Design the fixed base of a drone's rotor motor. Heights are from the top of the pod's deck, on the motor axis.

- Deck: 2.5 mm thick, 28.2 mm centre hole with an O-ring round it, four M3 screws from below on a 20 mm radius. Between them, on 21 mm, stand four air chimneys, 9.4 mm wide and 5 mm high.
- Controller: its top, at −12, is cooled through a 2 mm soft pad squeezed to 1.5 mm.
- Bearings: two, 8 × 16 × 5 mm, undersides at 4 and 20. A preload spring needs 1 mm under the upper.
- Stator: 22 mm bore, 60 mm outside, underside at 13; coils hang 2.5 mm lower.
- Rotor rim: 69 mm across, down to 11, with a 0.4 mm magnetic gap.

The shaft lifts with 50 N at up to 5,000 rpm. Air rises through the chimneys and must leave sideways, as must rain. 80,000 a year.

The part locates bearings and stator and also conducts heat, so it is aluminium. Die casting in A380 gives the fins and slots; only the seats are turned.

A central post carries the stator on a 21.96 mm seat. Stator seat and upper bearing seat are turned together, which protects the 0.4 mm gap. Between the bearings a 14 mm land forms two shoulders. The lower bearing is pressed in beneath it, so the 50 N lift pushes its outer ring against solid metal. The upper seat is 16.01 mm, so that bearing can slide on its spring.

A hollow 28 mm foot passes through the deck to −10.5 and meets the pad. The floor is 2 mm thick, with four 7.5 mm long M3 threads in bosses and holes round the chimneys.

The outer ring has 30 fins and 30 slots for air and rain. Its top lies 1 mm below the rotor's rim. An inner ring wall, 0.5 mm under the coils, separates incoming air from outgoing.

CAD program (build123d, mm):

```python
"""Motor base. The slotted ring, the bearing post and the foot that cools the speed controller. As cast it has stock on all seats.
The top of the pod's deck, from which the brief measures, is at z = 18 here."""

from math import cos, radians, sin, tan
from build123d import *

POD_TOP = 18
MOTOR_SCREW_R = 20
WINDOW_R = 21
WINDOW_D = 11
RING_D, RING_TOP, RING_LIP, RING_WALL_D, RING_FINS = 76, 28, 2.5, 66, 30
FOOT_D, FOOT_BORE, FOOT_Z = 28, 21, 7.5
BEARING_D = 16
BEARING_W = 5
BEARING_Z, POST_D, POST_TOP, PRELOAD_GAP = (22, 38), 22, 43.5, 1
STATOR_Z = 31
BAFFLE_D = 55


def upright(x=0, y=0):
    return Plane((x, y, 0))


def spots(points):
    return [upright(*p) for p in points]


def spokes(count, start=0):
    return [Plane.XY.rotated((0, 0, start + 360 * k / count)) for k in range(count)]


def swung(x, y, angle):
    a = radians(angle)
    return x * cos(a) - y * sin(a), x * sin(a) + y * cos(a)


def circle_of(radius, count, start=0):
    return [swung(radius, 0, start + 360 * k / count) for k in range(count)]


def rect(x0, x1, y0, y1, r=0):
    return [(x0, y0, r), (x1, y0, r), (x1, y1, r), (x0, y1, r)]


def inset(points, by):
    """The polygon moved inward; its corner radii follow."""
    ring = [Vector(p[0], p[1]) for p in points]
    sense = 1 if sum(a.cross(b).Z for a, b in zip(ring, ring[1:] + ring[:1])) > 0 else -1
    moved = []
    for k, (_, _, *r) in enumerate(points):
        a, b = (ring[k] - ring[k - 1]).normalized(), (ring[(k + 1) % len(ring)] - ring[k]).normalized()
        p = ring[k] + Vector(-a.Y - b.Y, a.X + b.X) * (sense * by / (1 + a.dot(b)))
        convex = 1 if sense * a.cross(b).Z > 0 else -1
        moved.append((p.X, p.Y, max(r[0] - convex * by, 0.2) if r and r[0] else 0))
    return moved


def outline(points, plane=Plane.XY):
    """A polygon of (x, y) or (x, y, corner radius)."""
    corners, edges, ends = [Vector(p[0], p[1]) for p in points], [], []
    for k, (_, _, *r) in enumerate(points):
        p = corners[k]
        a, b = (corners[k - 1] - p).normalized(), (corners[(k + 1) % len(corners)] - p).normalized()
        half, radius = radians(a.get_angle(b)) / 2, sum(r)
        ends.append((p + a * (radius / tan(half)), p + b * (radius / tan(half))))
        if radius:
            edges.append(Edge.make_three_point_arc(ends[k][0], p + (a + b).normalized() * (radius / sin(half) - radius), ends[k][1]))
    edges += [Edge.make_line(ends[k - 1][1], ends[k][0]) for k in range(len(ends))]
    with BuildSketch(plane) as sketch:
        make_face(edges)
    return sketch.sketch


def pattern(tool, planes, mode):
    """Adds or cuts the tool on one plane, or on each of a list."""
    with Locations(*(planes if isinstance(planes, list) else [planes])):
        add(tool, mode=mode)


def prism(points, z0, z1, plane=Plane.XY, draft=0, mode=Mode.ADD):
    """The polygon from z0 to z1, narrowing toward z1 by the draft."""
    with BuildPart() as tool:
        if draft:
            far = inset(points, abs(z1 - z0) * tan(radians(draft)))
            loft([outline(points, Plane.XY.offset(z0)), outline(far, Plane.XY.offset(z1))], ruled=True)
        else:
            extrude(outline(points, Plane.XY.offset(z0)), z1 - z0, dir=(0, 0, 1))
    pattern(tool.part, plane, mode)


def pocket(points, z0, z1, plane=Plane.XY, draft=0):
    prism(points, z0, z1, plane, draft, Mode.SUBTRACT)


def turned(profile, plane=Plane.XY, mode=Mode.ADD):
    """A profile of (diameter, height) or (diameter, height, radius), revolved about the plane's normal."""
    with BuildPart() as tool:
        revolve(outline([(d / 2, z, *r) for d, z, *r in profile], Plane.XZ), Axis.Z)
    pattern(tool.part, plane, mode)


def boss(d, z0, z1, plane=Plane.XY, draft=0, mode=Mode.ADD):
    """A round of diameter d at z0, narrowing toward z1 by the draft."""
    turned([(0, z0), (d, z0), (d - 2 * abs(z1 - z0) * tan(radians(draft)), z1), (0, z1)], plane, mode)


def bore(d, z0, z1, plane=Plane.XY, draft=0):
    boss(d, z0, z1, plane, draft, Mode.SUBTRACT)


MOTOR_SCREWS = circle_of(MOTOR_SCREW_R, 4)
MOTOR_WINDOWS = circle_of(WINDOW_R, 4, 45)
BEARING_MOUTH_Z = 20
MOTOR_BOSS_Z = 25.5
LAND_D, LAND_Z = 14, (BEARING_Z[0] + BEARING_W, BEARING_Z[1] - PRELOAD_GAP)  # between the two outer rings
BEARING_SEAT, SLIDING_SEAT, STATOR_SEAT, MOTOR_FLOOR = BEARING_D - 0.01, BEARING_D + 0.01, POST_D - 0.04, POD_TOP + 2
cast = False

floor, lip, (low, high) = MOTOR_FLOOR, RING_TOP - RING_LIP, LAND_Z
if cast:
    post = [(POST_D + 1.4, STATOR_Z + 0.4), (POST_D + 0.6, POST_TOP), (BEARING_D - 0.6, POST_TOP), (BEARING_D - 1.1, high + 0.4), (LAND_D - 0.6, high + 0.4),
            (LAND_D - 1.2, (low + high) / 2), (LAND_D - 0.6, low - 0.4), (BEARING_D - 1.1, low - 0.4), (BEARING_D - 0.6, BEARING_MOUTH_Z)]
else:
    post = [(STATOR_SEAT, STATOR_Z), (STATOR_SEAT, POST_TOP - 0.5), (STATOR_SEAT - 1, POST_TOP), (BEARING_D + 1, POST_TOP), (SLIDING_SEAT, POST_TOP - 0.5), (SLIDING_SEAT, high),
            (LAND_D, high), (LAND_D, low), (BEARING_SEAT, low), (BEARING_SEAT, BEARING_MOUTH_Z + 0.5), (BEARING_D + 1, BEARING_MOUTH_Z)]
with BuildPart() as part:
    turned([(FOOT_BORE, FOOT_Z), (FOOT_D - 0.6, FOOT_Z), (FOOT_D, POD_TOP), (RING_WALL_D - 0.5, POD_TOP), (RING_WALL_D, lip), (RING_D, lip), (RING_D - 0.3, RING_TOP, 0.6),
            (RING_WALL_D - 3.2, RING_TOP), (RING_WALL_D - 4.2, floor), (POST_D + 3.4, floor, 1), (POST_D + 2.6, post[0][1]), *post, (FOOT_BORE - 1, BEARING_MOUTH_Z, 0.8)])
    boss(7, floor, MOTOR_BOSS_Z, spots(MOTOR_SCREWS), 3)
    if not cast:
        bore(3, POD_TOP, MOTOR_BOSS_Z, spots(MOTOR_SCREWS))
    turned([(BAFFLE_D - 1.6, floor), (BAFFLE_D + 2.4, floor), (BAFFLE_D + 1.8, RING_TOP), (BAFFLE_D - 1, RING_TOP)])  # parts the incoming air from the outgoing
    bore(WINDOW_D, floor, POD_TOP, spots(MOTOR_WINDOWS), 6)
    prism(rect(RING_WALL_D / 2 - 1, RING_D / 2 - 0.2, -1, 1), lip, POD_TOP, spokes(RING_FINS, 180 / RING_FINS), 2)
    pocket(rect(RING_WALL_D / 2 - 3, RING_WALL_D / 2 + 1, -1.9, 1.9), POD_TOP, lip - 0.5, spokes(RING_FINS), 2)  # cooling air and rain leave here

result = part.part
```
